A robot's wheel has its motor inside a turning drum. This piece closes the drum's inboard side and carries one of the two wheel bearings on a fixed axle. Zero is the drum's rim face, plus is into the drum.

- Drum: 170 mm outside, 150 mm bore, six M4 threads on a 160 mm circle.
- Bearing 6004 (42 × 12 mm), from −6 to +6. Its outer ring turns with the wheel.
- Shaft seal 25 × 40 × 7 mm, inboard of the bearing, from −15 to −8.
- Encoder ring, 58 mm bore, 72 mm outside, 2 mm thick. Its face lies at +5, against a fixed reader at +5.6.
- Motor windings start at +4.5, between 104 and 127 mm diameter.
- An axle collar ends at −17.
- Load on the bearing: 850 N radial, 350 N axial.
- Wet floors. Yearly need: 600.

Bearing, seal, encoder ring and drum must all run true to one axis, so this is a turned part. I choose 6061-T6, anodised against the wet.

A spigot of 149.95 mm, 3 mm deep, centres it in the drum's bore, and a 6 mm rim takes six M4 screws through 4.5 mm holes. The bearing seat is 41.98 mm, a tight fit, because the outer ring turns under load and would creep in a loose one. The seat ends on a shoulder, and that shoulder has to take thrust. The seal's 40 mm bore alone would leave it too low: it would stand 1 mm high, the bearing's rounded corner takes 0.6 to 1 mm of that, and a 6004 needs a shoulder bore of 38.8 mm or less. So a land of 38 mm bore stands between seal and bearing, from −8 to −6, and makes the shoulder 2 mm high.

The inner face lies at +3. That puts the 2 mm encoder ring at +5, 0.6 mm from its reader, and leaves 1.5 mm to the windings. The 56 mm hub wraps both seats and passes through the ring's bore. It ends at −15, 2 mm short of the axle collar.

A plain 56 mm hub wouldn't centre the encoder ring: with 1 mm of room all round, the ring could sit 1 mm off the axis. So the hub has a step of 57.95 mm diameter from +3 to +4.5, which centres the ring's bore to within 0.03 mm and ends 1.1 mm short of the reader.

The part in build123d (millimetres):

```python
"""Hub cover. The drum's rim face, zero in the brief, lies at z = 22 here; +z points into the drum."""

from functools import cache
from math import cos, radians, sin, tan
from build123d import *

CUT = Mode.SUBTRACT
COVER_SEAT = 41.98
INNER_BEARING_Z = 16
DRUM_D = 170
DRUM_Z = (22, 88)
MAGNET_D = 150
COVER_PCD = 160


def outline(*corners):
    """A flat face through corners (u, v) or (u, v, radius)."""
    points, edges, ends = [Vector(c[0], c[1]) for c in corners], [], []
    for k, corner in enumerate(corners):
        p = points[k]
        a, b = (points[k - 1] - p).normalized(), (points[(k + 1) % len(points)] - p).normalized()
        if len(corner) > 2 and corner[2]:
            half, r = radians(a.get_angle(b)) / 2, corner[2]
            ends.append((p + a * (r / tan(half)), p + (a + b).normalized() * (r / sin(half) - r), p + b * (r / tan(half))))
        else:
            ends.append((p,))
    for k, end in enumerate(ends):
        if (ends[k - 1][-1] - end[0]).length > 1e-6:
            edges.append(Edge.make_line(ends[k - 1][-1], end[0]))
        if len(end) == 3:
            edges.append(Edge.make_three_point_arc(*end))
    return upward(Face(Wire(edges)))


def upward(face):
    return face if face.normal_at().Z > 0 else -face


def disc(d, at=(0, 0)):
    return Face(Wire.make_circle(d / 2, Plane((at[0], at[1], 0))))


def circle_of(d, count, first=0, at=(0, 0)):
    return [(at[0] + d / 2 * cos(radians(first + 360 * k / count)), at[1] + d / 2 * sin(radians(first + 360 * k / count))) for k in range(count)]


def prism(face, low, high, plane=Plane.XY):
    """The face, drawn on the plane and extruded from low to high along its normal."""
    return Solid.extrude(plane.offset(low) * face, plane.z_dir * (high - low))


def rod(d, low, high, at=(0, 0), plane=Plane.XY):
    return prism(disc(d, at), low, high, plane)


def rods(d, low, high, places, plane=Plane.XY):
    return [rod(d, low, high, at, plane) for at in places]


def turned(*profile):
    """A solid of revolution about z from (diameter, z) or (diameter, z, radius) corners."""
    return Solid.revolve(Plane.XZ * outline(*[(c[0] / 2, *c[1:]) for c in profile]), 360, Axis.Z)


def hub_cover_profile():
    """The inner side from the hub outward, the outer side likewise, and the bore from the inside."""
    low, high, face = INNER_BEARING_Z, INNER_BEARING_Z + 12, DRUM_Z[0]
    inside = [(56, high), (56, face + 4.5), (57.95, face + 4.5), (57.95, face + 3),  # this step centres the encoder ring
              (MAGNET_D - 1, face + 3), (MAGNET_D - 0.05, face + 2.5), (MAGNET_D - 0.05, face), (DRUM_D, face), (DRUM_D, low)]
    bore = [(43, high), (COVER_SEAT, high - 0.5), (COVER_SEAT, low), (38, low), (38, low - 2), (40, low - 2), (40, low - 9)]  # the 38 land takes the bearing's thrust
    return inside, [(54, low - 9), (56, low - 8), (56, low), (DRUM_D, low)], bore


@cache
def make_hub_cover():
    inside, outside, bore = hub_cover_profile()
    with BuildPart() as cover:
        add(turned(*inside, *outside[-2::-1], *bore[::-1]))
        add(rods(4.5, 0, 30, circle_of(COVER_PCD, 6)), mode=CUT)
    return cover.part


result = make_hub_cover()
```
